- Three identical walls stand across a transfer cart's bays, 120 a year. Two carry the pivot of a rocking axle beam between them. The third divides the rear bay.
- Datum: centreline x = 0, floor z = 0, mm.
- Ends meet wheel walls at x ±785. A cover lies at z 450. Keep above z 60.
- Pivot: a flanged stub axle at x 0, z 200, with a 70 pilot and four M10 screws on a 94 circle, at 45°. It presses on the wall with up to 16 kN.
- The battery frame and the rocking beam leave a 21 gap for the wall. The beam rocks parallel to the wall and must not rub on it.
- Cables cross at both sides, in a bundle about 125 × 75 round x ±700, z 380.
- Dusty, dry, indoors.

One wall for three places saves a drawing and a jig, so the rear one simply keeps its unused pivot holes.

It is 12 mm S355, laser-cut, then drilled and tapped in a jig. The thickness gives the M10 screws more than their own diameter of thread without nuts, and leaves 8 mm to the rocking beam. The pilot hole is 70.4, a loose fit for a wall that is welded in.

The stub axle loads the middle of a 1,570 span: 16 kN × 1.57 / 4 = 6.3 kN m. A section 375 deep takes that at about 24 MPa. There is strength to spare, so two windows of 420 × 120 take out 9 kg. The strips above and below them stay at about 40 MPa.

The cable windows are 150 × 107 with 20 mm corners, high up beside the wheel walls. The top edge stops at z 440, 10 below the cover.

CAD program (build123d, mm):

```python
"""Cross wall, drawn lying flat: x runs across the cart, y is the height above the floor, and the thickness goes up from z = 0."""

import math
from functools import cache
from build123d import *

SKIRT = 65
WALL_X = 785
CROSS_T = 12
CROSS_TOP = 440
CABLE_WINDOW, CABLE_WINDOW_AT, WALL_WINDOW = (150, 107, 20), (695, 368.5), (180, 600, 130, 250)
WHEEL_R = 200
TRUNNION_PILOT = 70
TRUNNION_BOLT_R = 47
CUT = Mode.SUBTRACT


def turn(point, angle):
    c, s = math.cos(math.radians(angle)), math.sin(math.radians(angle))
    return point[0] * c - point[1] * s, point[0] * s + point[1] * c


def circle(radius, count, first=0):
    return [turn((radius, 0), first + k * 360 / count) for k in range(count)]


def about(centre, points):
    return [(centre[0] + x, centre[1] + y) for x, y in points]


def pair(centre, dx, dy=0):
    return about(centre, [(-dx / 2, -dy / 2), (dx / 2, dy / 2)])


TRUNNION_BOLTS = circle(TRUNNION_BOLT_R, 4, 45)
CABLE_WINDOWS = pair((0, CABLE_WINDOW_AT[1]), 2 * CABLE_WINDOW_AT[0])


def span(x0, x1, y0, y1, r=0, mode=Mode.ADD):
    """A rectangle between its edges, in the open sketch."""
    with Locations(((x0 + x1) / 2, (y0 + y1) / 2)):
        if r:
            RectangleRounded(abs(x1 - x0), abs(y1 - y0), r, mode=mode)
        else:
            Rectangle(abs(x1 - x0), abs(y1 - y0), mode=mode)


def holes(points, d):
    """Round holes in the open sketch."""
    with Locations(*points):
        Circle(d / 2, mode=CUT)


@cache
def make_cross_wall():
    with BuildPart() as part:
        with BuildSketch():
            span(-WALL_X, WALL_X, SKIRT, CROSS_TOP)
            for side in (-1, 1):
                span(side * WALL_WINDOW[0], side * WALL_WINDOW[1], *WALL_WINDOW[2:], 50, CUT)
            with Locations(*CABLE_WINDOWS):
                RectangleRounded(*CABLE_WINDOW, mode=CUT)
            holes([(0, WHEEL_R)], TRUNNION_PILOT + 0.4)
            holes(about((0, WHEEL_R), TRUNNION_BOLTS), 10)
        extrude(amount=CROSS_T)
    return part.part


result = make_cross_wall()
```
